- Job: the middle body of a 400 W servo motor. It holds the stator, joins two end shields and carries heat to the front.
- Datum: front joint face and axis; y points to the cable side.
- Shields stand 86 apart. Their spigots are 5 long, 54 diameter in front and 55 behind, with O-rings. Each has four M3 screws on a 64 circle, at 58° from x and every 90°, reaching up to 7 deep.
- Four more M3 screw tips enter 2.8 from the rear, on the same circle at 32°.
- Steel stator: 55 nominal, made 0.07 larger than the bore, shrunk in and bonded with retaining compound; 50 long, front end at 16, inserted from the rear. A 2 x 4 spring pin at 64.5 on the y side clocks it.
- Cable outlet on the y side: foot 24 wide and 22.5 long, on a gasket that also covers the pin's hole, centred 73.5 from the datum, with M3 screws there at x ±7.5; a rubber collar 10.4 across by 6.2 at 77.8.
- M5 screw heads, 8.5 wide, pass along the outside on a 70 circle at 45°. All else stays inside 60 square.
- Peak torque 3.82 N m; about 70 W of heat; splash.
- 100,000 a year.

The section is the same from end to end, and a drafted wall would waste room inside 60 mm. So it is extruded in 6063-T6, sawn, and bored in one chucking to keep both spigots and the stator in line.

The outside is a cross, 60 over the flats with arms 40 wide. The channels between the arms let the M5 heads pass with about 0.5 mm to spare, and the arms give the M3 threads their metal. The wall is 2.5 mm at the flats and 2.8 mm under the channels.

The bore is 54 in front and 55 from 16 mm on. The step is the stator's stop.

At the outlet screws the round bore leaves 3.5 mm of wall, enough to tap through. The 10.4 by 6.2 slot takes the collar. Shield threads are 8.5 deep, and plain holes 4 deep clear the other screw tips.

Peak torque is only 139 N at the bore, spread over the whole stator surface.

The model, in CadQuery:

```python
"""Housing.

z runs from the front joint face to the rear. STACK_AT, LOCK_PIN_AT, POWER_AT and WINDOW_AT are measured from the motor's mounting face, which lies FLANGE in front of that joint face.
"""

import math
import cadquery as cq

FRAME = 60  # over the flats
ARM = 40  # across each arm of the cross
ARM_CORNER = 2
CHANNEL_FLOOR = 30.3  # radius of the floor of the four bolt channels
CHANNEL_CORNER = 1.5
SCREW_CIRCLE = 64
SHIELD_SCREW_ANGLE = 58
COVER_SCREW_ANGLE = 32
LEAD_IN = 0.4
FLANGE = 7.5
CLEAR = {2: 2.4, 3: 3.4}
TAP_DRILL = {2: 1.6, 3: 2.5, 4: 3.3}
PITCH = {2: 0.4, 3: 0.5, 4: 0.7}
HOUSING_LONG = 86
FRONT_BORE = 54
STATOR_BORE = 55
SHIELD_TAP_DEEP = 8.5
WINDOW_AT = 85.3  # opening for the power cores
WINDOW = (10.4, 6.2)
TIP_ROOM = 4  # for the tips of the cover's screws
LOCK_PIN = (2, 4, 0.4)  # the key that clocks the stator as it goes in, and backs up its bonded fit: diameter, length, wall
LOCK_PIN_AT = 72  # under the outlet's gasket
STACK_AT = 23.5
POWER_AT = 81
POWER_SCREW_Y = 7.5


def slope(degrees):
    return math.tan(math.radians(degrees))


def polar(radius, degrees):
    return radius * math.cos(math.radians(degrees)), radius * math.sin(math.radians(degrees))


def circle_of(diameter, count, start):
    return [polar(diameter / 2, start + 360 * k / count) for k in range(count)]


SHIELD_SCREWS = circle_of(SCREW_CIRCLE, 4, SHIELD_SCREW_ANGLE)
COVER_SCREWS = circle_of(SCREW_CIRCLE, 4, COVER_SCREW_ANGLE)
POWER_SCREWS = [(0, -POWER_SCREW_Y), (0, POWER_SCREW_Y)]


def turned(points):
    """A solid turned about z from a closed outline through (radius, z)."""
    return cq.Workplane("XZ").polyline(points).close().revolve(360, (0, 0, 0), (0, 1, 0))


def block(width, depth, height):
    return cq.Workplane("XY").box(width, depth, height, centered=(True, True, False))


def is_root(edge):
    """Whether an upright edge lies where a channel's floor meets an arm."""
    c = edge.Center()
    return abs(math.hypot(c.x, c.y) - CHANNEL_FLOOR) < 0.01 and min(abs(c.x), abs(c.y)) > ARM / 4


def cross(length):
    """The cross that housing, rear shield and cover share: four flats, and four channels for the mounting bolts."""
    return (
        cq.Workplane("XY")
        .circle(CHANNEL_FLOOR)
        .extrude(length)
        .intersect(block(FRAME, FRAME, length))
        .union(block(FRAME, ARM, length).edges("|Z").fillet(ARM_CORNER))
        .union(block(ARM, FRAME, length).edges("|Z").fillet(ARM_CORNER))
        .edges("|Z")
        .filter(is_root)
        .fillet(CHANNEL_CORNER)
    )


def drilled(diameter, depth):
    """A hole into -z that ends in the drill's point."""
    return turned([(0, 0), (diameter / 2, 0), (diameter / 2, -depth), (0, -depth - diameter / 2 * slope(20))])


def tapped(size, depth):
    """A blind thread into -z, with the tap drill's hole three pitches deeper."""
    thread = cq.Workplane("XY").circle(size / 2).extrude(-depth)
    return drilled(TAP_DRILL[size], depth + 3 * PITCH[size]).union(thread)


shoulder = STACK_AT - FLANGE
housing = cross(HOUSING_LONG).cut(turned([
    (0, 0), (FRONT_BORE / 2 + LEAD_IN, 0), (FRONT_BORE / 2, LEAD_IN), (FRONT_BORE / 2, shoulder), (STATOR_BORE / 2, shoulder),
    (STATOR_BORE / 2, HOUSING_LONG - LEAD_IN), (STATOR_BORE / 2 + LEAD_IN, HOUSING_LONG), (0, HOUSING_LONG)]))

rear_tap = tapped(3, SHIELD_TAP_DEEP)
front_tap = rear_tap.rotate((0, 0, 0), (1, 0, 0), 180)
for x, y in SHIELD_SCREWS:
    housing = housing.cut(front_tap.translate((x, y, 0))).cut(rear_tap.translate((x, y, HOUSING_LONG)))

tip_hole = drilled(CLEAR[3], TIP_ROOM)
for x, y in COVER_SCREWS:
    housing = housing.cut(tip_hole.translate((x, y, HOUSING_LONG)))

openings = (
    cq.Workplane("XZ", origin=(0, FRAME / 2, 0))
    .pushPoints([(0, WINDOW_AT - FLANGE)])
    .slot2D(*WINDOW)
    .pushPoints([(y, POWER_AT - FLANGE) for _, y in POWER_SCREWS])
    .circle(3 / 2)
    .pushPoints([(0, LOCK_PIN_AT - FLANGE)])
    .circle(LOCK_PIN[0] / 2)
    .extrude(FRAME / 4)
)

result = housing.cut(openings)
```
